- End cap on a motor tooth: the wire turns over it, and it holds the coil's two terminals and a circuit board. Radii run from the motor's axis, heights from the end of the tooth.
- Tooth: 6.4 mm wide from radius 31.4 to 40, with a 12.4 mm wide shoe inside that, down to the rotor's bore at radius 30.2, and a dovetail outside it, out to radius 42, with a 1.2 mm hole at radius 40.8.
- Slot papers stand 3 mm past the tooth's end, flat on both flanks.
- Yoke: its end face begins at radius 40 and must stop the tooth when it is pushed in.
- Coil: 0.75 mm wire under tension, up to 10.6 mm high.
- Terminals: 0.8 mm square pins at radius 42, 3.5 mm either side of the middle.
- Board underside at height 15.
- Neighbours begin 15° to each side.
- Flame-retardant, 130 °C; 240,000 a year.

A flame-retardant polyamide with 30 percent glass is stiff enough for wire tension and can be moulded in thin walls.

The saddle is as wide as the tooth, so the slot papers lie flat over the joint. It is 4 mm high with 1.2 mm rounded edges, which spare the enamel, and is cored from below to a 1.2 mm wall.

Two cheeks, 11 mm high, keep the 10.6 mm coil from spilling. The outer one is 21 mm wide and sits over the yoke, so it is also the stop. Two legs beside the shoe and a 1.1 mm peg in the tooth's hole locate the cap.

The terminal posts have round 1 mm holes, 3 mm deep. A 0.8 mm square pin is 1.13 mm across its corners, so it bites. A middle post reaches 15 mm and carries the board. All features draw along the tooth, without undercuts.

The part in CadQuery (millimetres):

```python
"""Rear insulator. It stops the tooth on the yoke's end, holds two terminals and carries the circuit board."""

from math import cos, radians, tan
import cadquery as cq

DRAFT = 0.8  # default angle of slope(), not used in this part
TEETH = 12
STACK = 42
TOOTH_W, SHOE_W, SHOE_X, YOKE_X = 6.4, 12.4, 31.4, 40  # at no load, 1.65 T in the teeth and 1.5 T in the yoke
SLOT_GAP = 0.15
SADDLE, SADDLE_R, CHEEK, CAP_WALL = 4, 1.2, 11, 1.2  # insulators; heights over the stack
PEG_X, PEG_D, PEG_L = 40.8, 1.2, 3
TERMINAL_X, TERMINAL_Y, TERMINAL_D, TERMINAL_DEPTH, POST_D = 42, 3.5, 1, 3, 2.9
BOARD_LIFT = 15
ROW = STACK / 2


def slope(height, angle=DRAFT):
    return height * tan(radians(angle))


TERMINALS = [(TERMINAL_X, -TERMINAL_Y), (TERMINAL_X, TERMINAL_Y)]


def slot_edge(x, inset=0):
    """How far a wound tooth reaches from its middle, short of its neighbour."""
    return slope(x, 180 / TEETH) - (SLOT_GAP + inset) / cos(radians(180 / TEETH))


def tooth_cap(outer_cheek, post_height):
    """A cap on the tooth's end, which the slot liners overlap; z = 0 at the stack's middle."""
    length, shoe = YOKE_X - SHOE_X, SHOE_X - CAP_WALL
    saddle = (
        cq.Workplane("YZ", origin=(SHOE_X - CAP_WALL / 2, 0, ROW + SADDLE / 2))
        .rect(TOOTH_W, SADDLE)
        .extrude(length + CAP_WALL)
        .edges("|X and >Z")
        .fillet(SADDLE_R)
    )
    pocket = (
        cq.Workplane("XY", origin=(SHOE_X + length / 2, 0, ROW))
        .placeSketch(cq.Sketch().rect(length - 1, TOOTH_W - 2 * CAP_WALL).vertices().fillet(0.5))
        .extrude(SADDLE - CAP_WALL, taper=1)
    )
    cheeks = (
        cq.Workplane("XY", origin=(0, 0, ROW))
        .moveTo(shoe + CAP_WALL / 2, 0)
        .rect(CAP_WALL, 2 * slot_edge(shoe))
        .moveTo(YOKE_X + CAP_WALL / 2, 0)
        .rect(CAP_WALL, outer_cheek)
        .extrude(CHEEK, taper=0.6)
    )
    # two legs beside the shoe and a peg in the dovetail locate it
    leg_start, leg_end = (SHOE_W + 0.1) / 2, slot_edge(shoe)
    leg_y = (leg_start + leg_end) / 2
    legs = (
        cq.Workplane(cq.Plane(origin=(0, 0, ROW), xDir=(1, 0, 0), normal=(0, 0, -1)))
        .pushPoints([(shoe + CAP_WALL / 2, -leg_y), (shoe + CAP_WALL / 2, leg_y)])
        .rect(CAP_WALL, leg_end - leg_start)
        .moveTo(PEG_X, 0)
        .circle((PEG_D - 0.1) / 2)
        .extrude(PEG_L, taper=0.6)
    )
    post = cq.Workplane(obj=cq.Solid.makeCone(1.05, 0.85, post_height, cq.Vector(PEG_X, 0, ROW)))
    return saddle.cut(pocket).union(cheeks).union(legs).union(post)


cap = tooth_cap(2 * slot_edge(YOKE_X), BOARD_LIFT)
for x, y in TERMINALS:
    post = cq.Solid.makeCone(POST_D / 2, POST_D / 2 - 0.1, CHEEK, cq.Vector(x, y, ROW))
    cap = cap.union(cq.Workplane(obj=post))
holes = (
    cq.Workplane("XY", origin=(0, 0, ROW + CHEEK))
    .pushPoints(TERMINALS)
    .circle(TERMINAL_D / 2)
    .extrude(-TERMINAL_DEPTH)
)

result = cap.cut(holes)
```
